Over a satellite receiver on top of a garden machine we need a cover that lets the signal through and keeps a water jet out. With the receiver's centre on the panel as datum and y to the rear, the receiver is 44 mm square and its top is 14 mm up; a 1 mm steel plate lies under it, and 3.9 x 16 mm screws come up through the 4 mm panel and that plate at (±32, 30) and (±28, −30). A 1.5 mm foam gasket seals the cover to the panel, the moving outer shell leaves room for 60 mm either side at the rear and 50 at the front, and the top may be 36 mm up. It stands in full sun, and the yearly number is 60,000.

Metal would block the signal and the sun rules out most plastics, so the cap is injection moulded in ASA, 2.8 mm thick at the top. It is a faceted hood, 112 mm wide at the rear and 94 at the front, which narrows upward to 29 mm above the panel. Rain runs off, and about 12 mm of air is left over the receiver.

The rim ends 1 mm above the panel, which presses the gasket from 1.5 to 1 mm. Four posts reach the steel plate at the same height. They stop the cap there, so the screws can't crush the foam further.

The screws come from below into blind holes, and nothing pierces the outside. With 5 mm taken by panel and plate, 11 mm of each screw is left to bite. Inside, the roots of the posts have a radius of only 0.8 mm, because more would show as sink marks on top.

The model, in CadQuery:

```python
"""Antenna cap. The receiver's centre on the panel lies at (0, -70, 214); y points to the rear, z up."""

import math
import cadquery as cq

CORNER_R = 1.5
BOSS_ROOT_R = 0.8  # behind a face that shows, where more would leave a sink mark
CONSOLE_Z = 214
CAP = [(CONSOLE_Z + 1, (56, -15), (47, -120)), (226, (54, -25), (45, -117)), (243, (38, -48), (32, -93))]  # z, rear corner, front corner
PILOT = 3.2
CAP_SCREWS = [(32, -40), (28, -100)]
PLANE = 1


def tan(degrees):
    return math.tan(math.radians(degrees))


def both(half):
    """A left half and its mirror image."""
    return list(half) + [(-p[0], *p[1:]) for p in reversed(half)]


def outline(corners, z=0, grow=0):
    """The closed wire through clockwise corners (x, y, radius) at height z, grown outward."""
    points, count = [cq.Vector(x, y) for x, y, _ in corners], len(corners)
    ways = [(points[k] - points[k - 1]).normalized() for k in range(count)]
    path = cq.Workplane(origin=(0, 0, z))
    for k, corner in enumerate(corners):
        a, b = ways[k], ways[(k + 1) % count]
        point = points[k] + cq.Vector(-a.y - b.y, a.x + b.x) * (grow / (1 + a.dot(b)))
        turn, r = a.getAngle(b), corner[2] + grow
        leg = r * math.tan(turn / 2)
        start, end = point - a * leg, point + b * leg
        middle = point + (b - a).normalized() * (r / math.cos(turn / 2) - r)
        path = path.lineTo(start.x, start.y) if k else path.moveTo(start.x, start.y)
        path = path.threePointArc((middle.x, middle.y), (end.x, end.y))
    return path.close().val()


def pins(places, z0, z1, d, draft=0):
    """Rounds of diameter d at z0 that narrow toward z1."""
    pin = cq.Solid.makeCone(d / 2, d / 2 - (z1 - z0) * tan(draft), z1 - z0)
    return (
        cq.Workplane(origin=(0, 0, z0))
        .pushPoints(places)
        .eachpoint(lambda place: pin.moved(place), useLocalCoordinates=True)
    )


def pairs(places):
    """Each place on the left and on the right."""
    return [(side * p[0], *p[1:]) for p in places for side in (1, -1)]


def level_edges(body, heights):
    """The edges of a body that lie flat at one of the heights."""
    return body.edges().filter(
        lambda e: e.BoundingBox().zlen < 0.1 and any(abs(e.Center().z - z) < 0.01 for z in heights)
    )


def faceted(levels, rear_r, front_r):
    """A body that narrows upward through levels (z, rear corner, front corner, inset)."""
    wires = [outline(both([(*rear, rear_r), (*front, front_r)]), z, -inset) for z, rear, front, inset in levels]
    return cq.Workplane(obj=cq.Solid.makeLoft(wires, True))


foot = CONSOLE_Z + PLANE
depth = 2.8
drops = [depth, 0.4 * depth, depth]
insets = [1.1 * depth, 1.1 * depth, 0.55 * depth]
hollow = [(z - drop, rear, front, inset) for (z, rear, front), drop, inset in zip(CAP, drops, insets)]

cap = faceted([(*level, 0) for level in CAP], 6, 17)
cap = level_edges(cap, [level[0] for level in CAP[1:]]).fillet(2.5)

# the hollow leaves the screw bosses standing
cavity = faceted(hollow, 6, 17).cut(pins(pairs(CAP_SCREWS), foot, 245, 7.8, -0.5))
cap = cap.cut(cavity)
cap = level_edges(cap, [level[0] for level in hollow[1:]]).fillet(CORNER_R)

# the corners round the feet of the screw bosses
cap = cap.edges().filter(lambda e: e.IsClosed() and e.Center().z > foot + 10).fillet(BOSS_ROOT_R)

cap = cap.cut(pins(pairs(CAP_SCREWS), foot, foot + 17.5, PILOT, 0.5))

result = cap
```
